Ten thin blades in a camera lens swing on a ring that turns through 60° inside a fixed housing, and that ring is the part wanted. Its front face is the datum: it runs in a 36 mm bore between a shoulder at the datum and a retaining ring 3.25 mm behind, which has 0.1 mm of play of its own. Each blade brings a 1.14 mm pivot pin at 15.7 mm radius, reaching up to 1.17 mm behind the datum, the first 18° from the drive pin and the rest every 36°; the drive pin enters radially 1.45 mm behind the datum with a 2.7 mm long M1.6 x 0.35 shank, whose first 0.35 mm is a plain neck 1.37 mm thick. Light needs a clear 16.8 mm, stray reflections are unwelcome, loads are only blade friction, and we build 20,000 a year.

Only friction loads this ring, so 6061 aluminium is enough. It is turned, drilled and black anodised against reflections.

At 35.9 mm outside it has 0.1 mm of play in the housing. It fills the 3.25 mm between the shoulder and the retaining ring, whose own play keeps it free.

The ten pivot holes are 1.2 mm wide and 1.5 mm deep, so the pins turn freely and never touch bottom. They open on the flat front face, where they can be finished to size.

The drive pin needs depth in the radial direction. Its blind M1.6 hole ends about 0.6 mm short of the 26 mm rear bore, and its mouth is opened to 1.65 mm for the pin's plain neck. In front, a web 1 mm thick closes in to 17.6 mm, clear of the light. Boring out the metal behind the web saves weight.

The model, in CadQuery:

```python
"""Iris ring, with its origin in the middle of its rear face; the datum, its front face, is at z = 3.25.

Z_ sizes are heights in the assembled lens.
"""

import math

import cadquery as cq

PLAY = 0.05
FREE_PLAY = 0.1
M16 = 1.6
PITCH = 0.35
CORE = 1.25
TAP_OVER, DRILL_OVER, POINT = 0.6, 0.7, 0.3  # tap past the screw, drill past the tap, drill point per mm of diameter
CHAMBER_D = 36
Z_IRIS_RING = 26.8
Z_IRIS_RING_TOP = 30.05
DRIVE_AT = 150
Z_DRIVE = 28.6
SHANK_L = 2.7
BLADES = 10
PIVOT_R = 15.7
PIN_HOLE_D = 1.2
PIN_HOLE_DEEP = 1.5
IRIS_RING_D = CHAMBER_D - FREE_PLAY
IRIS_RING_BORE = 17.6
IRIS_RING_FLARE = 26
IRIS_WEB = 1

SHANK_TAP = SHANK_L + TAP_OVER
DRIVE_R = IRIS_RING_D / 2
HEIGHT = Z_IRIS_RING_TOP - Z_IRIS_RING


def turned(*outline):
    """Revolves an outline of (diameter, z) corners about Z."""
    return (
        cq.Workplane("XZ")
        .polyline([(d / 2, z) for d, z in outline])
        .close()
        .revolve(360, (0, 0, 0), (0, 1, 0))
    )


def radial(angle, r, z):
    """A plane at radius r that faces outward, its y upward."""
    c, s = math.cos(math.radians(angle)), math.sin(math.radians(angle))
    return cq.Plane(origin=(r * c, r * s, z), xDir=(-s, c, 0), normal=(c, s, 0))


def drilled(d, deep):
    return turned((0, -deep - POINT * d), (d, -deep), (d, 0), (0, 0))


def tapped(d, core, deep):
    return turned(
        (0, -deep - DRILL_OVER - POINT * core),
        (core, -deep - DRILL_OVER),
        (core, -deep),
        (d, -deep),
        (d, 0),
        (0, 0),
    )


def mouth(d, pitch):
    """Opens a tapped hole for the plain neck of its screw."""
    return drilled(d + PLAY, 2 * pitch)


ring = turned(
    (IRIS_RING_D, 0),
    (IRIS_RING_D, HEIGHT),
    (IRIS_RING_BORE, HEIGHT),
    (IRIS_RING_BORE, HEIGHT - IRIS_WEB),
    (IRIS_RING_FLARE, HEIGHT - IRIS_WEB),
    (IRIS_RING_FLARE, 0),
)

pin_hole = drilled(PIN_HOLE_D, PIN_HOLE_DEEP).val()
pin_holes = (
    cq.Workplane("XY", origin=(0, 0, HEIGHT))
    .polarArray(PIVOT_R, DRIVE_AT + 180 / BLADES, 360, BLADES)
    .eachpoint(lambda loc: pin_hole.moved(loc), True)
)

drive = cq.Location(radial(DRIVE_AT, DRIVE_R, Z_DRIVE - Z_IRIS_RING))
drive_tap = cq.Workplane(obj=tapped(M16, CORE, SHANK_TAP).val().moved(drive))
drive_mouth = cq.Workplane(obj=mouth(M16, PITCH).val().moved(drive))

result = ring.cut(pin_holes).cut(drive_tap).cut(drive_mouth)
```
